This part closes one flank of a driverless stacker and carries its fittings. Positions are (x back from the mast's front, z above the floor), in mm.
- Sill beneath at z 58; cross walls behind at x 160 and 390; skirt butts at x 700, z 58 to 236.
- Overlap the plastic hood by about 30. Its edge runs (652, 236), (638, 557), (555, 978), with the middle corner rounded to a radius of 2,470; M5 fixings at (627, 708) and (663, 347).
- Stop button: 22.3 hole, (307, 888).
- Fan: 88 opening, (455, 888), M4 on an 82.5 square.
- Service socket: 44 hole, (554, 676), M4 on a 52 square.
- Charging pad: M6 at (289, 257) and (525, 257). Its cable lugs, 14 wide, pass through from x 530 to 564 at z 212 and 302.
- Bumper: M6, (534, 80).
- Withstand a 500 N push on the free rear edge.
- 200 a year, indoors, touched by hands.

One flat plate of 6.35 mm S235, laser-cut, takes every fitting without added brackets, and M4 and M6 threads can be cut straight into it.

The push on the rear edge sets the thickness. At z 560 the edge stands 265 mm behind the last wall. Taking a strip 300 mm high, 500 N gives 132 N·m over 2,016 mm³, or 66 MPa. A 3 mm plate would see about 294 MPa and yield.

The rear edge follows the hood's edge about 30 mm further back, so the joint stays covered. The pad's two slots are 54 x 30 mm, long enough for the lugs to pass through while already bolted to the pad. Socket, pad and bumper screws get threads; fan and hood screws get clearance holes, since their threads lie behind.

Holes for hood and bumper are drilled after welding, when the plate has stopped moving. Edges are broken on both faces for hands.

The model, in CadQuery:

```python
"""Near side plate, drawn flat as seen from outside: x as in the brief, y is the height above the floor, z runs outward from the inner face."""

import math
import cadquery as cq

T6 = 6.35
CLEAR = {3: 3.4, 4: 4.5, 5: 5.5, 6: 6.6, 8: 9, 10: 11, 12: 13.5, 16: 17.5}
BODY_X = 108
SKIRT_X, SKIRT_Z = 700, (58, 236)
SIDE_TOP = 1008
SIDE_EDGE = [(682, SKIRT_Z[1], 17), (668, 560, 2500), (580, SIDE_TOP, 50)]
HOOD_SCREWS = [(627, 708), (663, 347)]
STOP_AT = (307, 888)
STOP_HOLE = 22.3
FAN_AT = (455, 888)
FAN_SIZE = 92
FAN_SCREWS = [(u, v) for u in (-41.25, 41.25) for v in (-41.25, 41.25)]  # 92 mm fan
SOCKET_AT = (554, 676)
SOCKET_HOLE = 44
SOCKET_SCREWS = [(u, v) for u in (-26, 26) for v in (-26, 26)]
PAD_AT = (407, 257)
PAD_SCREWS = [(-118, 0), (118, 0)]
STRIP_Z = (-45, 45)
STRIP_SCREWS = (-130, 0, 130)
STUD_X = STRIP_SCREWS[2]
STUD_WAY = (54, 30)
BUMPER_Z = 80
BUMPER_SCREW = 534


def moved(points, by):
    return [(x + by[0], y + by[1]) for x, y in points]


def outline(points):
    """A closed wire through corners (x, y), or (x, y, radius) where they are rounded; the first is sharp."""
    spots = [cq.Vector(p[0], p[1]) for p in points]
    wire = cq.Workplane("XY").moveTo(spots[0].x, spots[0].y)
    for k in range(1, len(points)):
        p = spots[k]
        if len(points[k]) == 2:
            wire = wire.lineTo(p.x, p.y)
            continue
        r = points[k][2]
        u = (spots[k - 1] - p).normalized()
        v = (spots[(k + 1) % len(spots)] - p).normalized()
        half = u.getAngle(v) / 2
        start = p + u * (r / math.tan(half))
        middle = p + (u + v).normalized() * (r / math.sin(half) - r)
        end = p + v * (r / math.tan(half))
        wire = wire.lineTo(start.x, start.y).threePointArc((middle.x, middle.y), (end.x, end.y))
    return wire.close()


def side_outline():
    return outline([(BODY_X, SKIRT_Z[0]), (SKIRT_X, SKIRT_Z[0]), (SKIRT_X, SKIRT_Z[1]), *SIDE_EDGE, (159, SIDE_TOP, 22), (BODY_X, 867, 80)])


side = (
    side_outline()
    .extrude(T6)
    .faces(">Z")
    .workplane(origin=(0, 0, 0))
    .pushPoints([STOP_AT])
    .hole(STOP_HOLE)
    .pushPoints([FAN_AT])
    .hole(FAN_SIZE - 4)
    .pushPoints(moved(FAN_SCREWS, FAN_AT))
    .hole(CLEAR[4])
    .pushPoints([SOCKET_AT])
    .hole(SOCKET_HOLE)
    .pushPoints(moved(SOCKET_SCREWS, SOCKET_AT))
    .hole(4)
    .pushPoints([*moved(PAD_SCREWS, PAD_AT), (BUMPER_SCREW, BUMPER_Z)])
    .hole(6)
    .pushPoints(moved([(STUD_X + (STUD_WAY[0] - STUD_WAY[1]) / 2, z) for z in STRIP_Z], PAD_AT))
    .slot2D(*STUD_WAY)
    .cutThruAll()  # the lugs pass through with the pad
    .pushPoints(HOOD_SCREWS)
    .hole(CLEAR[5])
)

result = side
```
